Upright rollers steer aluminium bars into a knurling machine. They touch visible faces and must not mark them.

Heights are from the underside of the lower bearing:
- A fixed post of 20 mm carries two ball bearings 20 × 42 × 12 mm, at 0 to 12 and 56 to 68 mm. The outer rings turn with your part.
- A 25 mm collar on the post supports the lower inner ring.
- A fixed spacer, up to 35 mm across, stands between the two inner rings.
- A cap 58 mm across covers the post's end. Its underside is at 88 mm, and the upper bearing goes in before it.
- The bars' undersides run at 22 mm.
- Posts on one side stand 180 mm apart. Opposite posts close to 96 mm between centres and must still guide a bar 20 mm wide.

The bar pushes sideways only lightly, at up to 94 m/min. Chips and dust are about. Four go into each machine, 240 a year.

Nylon is softer than aluminium and runs dry, so the roller is PA6, turned from bar. With posts 96 mm apart, a 20 mm bar is touched only if the roller is more than 76 mm across. I take 80 mm, which closes to 16 mm. At 94 m/min it turns at about 370 rpm.

It is 92 mm high and starts 22 mm below the bars, so even a thin one meets the full cylinder. Both ends have 2 mm chamfers.

The bearing seats are 41.9 mm, 0.1 mm under the rings, so the nylon grips them when new. In workshop air PA6 slowly takes up water and grows about 0.5%, or 0.2 mm at the seat. That is more than the grip: the rings end up 0.1 mm loose and can slip in the nylon. The shoulders then still keep the roller between its bearings, but the rings no longer surely turn with it, so the part as drawn misses that need. The seats must be turned to 41.7 mm, which grips by 0.3 mm when new and still by 0.1 mm once the nylon has grown. The roller is then warmed to press its bearings in. Between the seats the bore is 36 mm and leaves a shoulder for each ring, and 0.5 mm of air round the spacer. The lower bearing enters from below. The upper seat is open to the top, so its bearing is pressed in from there, down 31 mm of the same 41.9 mm bore. A 60 mm recess, 5 mm deep, lets the cap's rim sit inside the roller's end with 1 mm of air all round.

The part in CadQuery (millimetres):

```python
"""Guide roller."""

import cadquery as cq

ROLLER_BEARING = (20, 42, 12)
ROLLER_SEAT = ROLLER_BEARING[1] - 0.1  # grips each outer ring only until the nylon swells; must become 0.3 under the ring
GUIDE_D = 80
GUIDE_H = 92
GUIDE_BEARING_Z = 56
GUIDE_CAP_D = 58

_, outer, depth = ROLLER_BEARING
bore_r = (outer - 6) / 2
seat_r = ROLLER_SEAT / 2
cap_r = (GUIDE_CAP_D + 2) / 2
cap_z = GUIDE_H - 5
edge = 2
lead_in = 0.5

# The half section of (radius, height), turned about the upright axis
profile = [
    # lower bearing seat
    (bore_r, depth),
    (seat_r, depth),
    (seat_r, lead_in),
    (seat_r + lead_in, 0),
    # outside, with a chamfer on both corners
    (GUIDE_D / 2 - edge, 0),
    (GUIDE_D / 2, edge),
    (GUIDE_D / 2, GUIDE_H - edge),
    (GUIDE_D / 2 - edge, GUIDE_H),
    # cap recess
    (cap_r, GUIDE_H),
    (cap_r, cap_z),
    # upper bearing seat
    (seat_r + lead_in, cap_z),
    (seat_r, cap_z - lead_in),
    (seat_r, GUIDE_BEARING_Z),
    (bore_r, GUIDE_BEARING_Z),
]

roller = cq.Workplane("XZ").polyline(profile).close().revolve(360, (0, 0, 0), (0, 1, 0))

result = roller
```
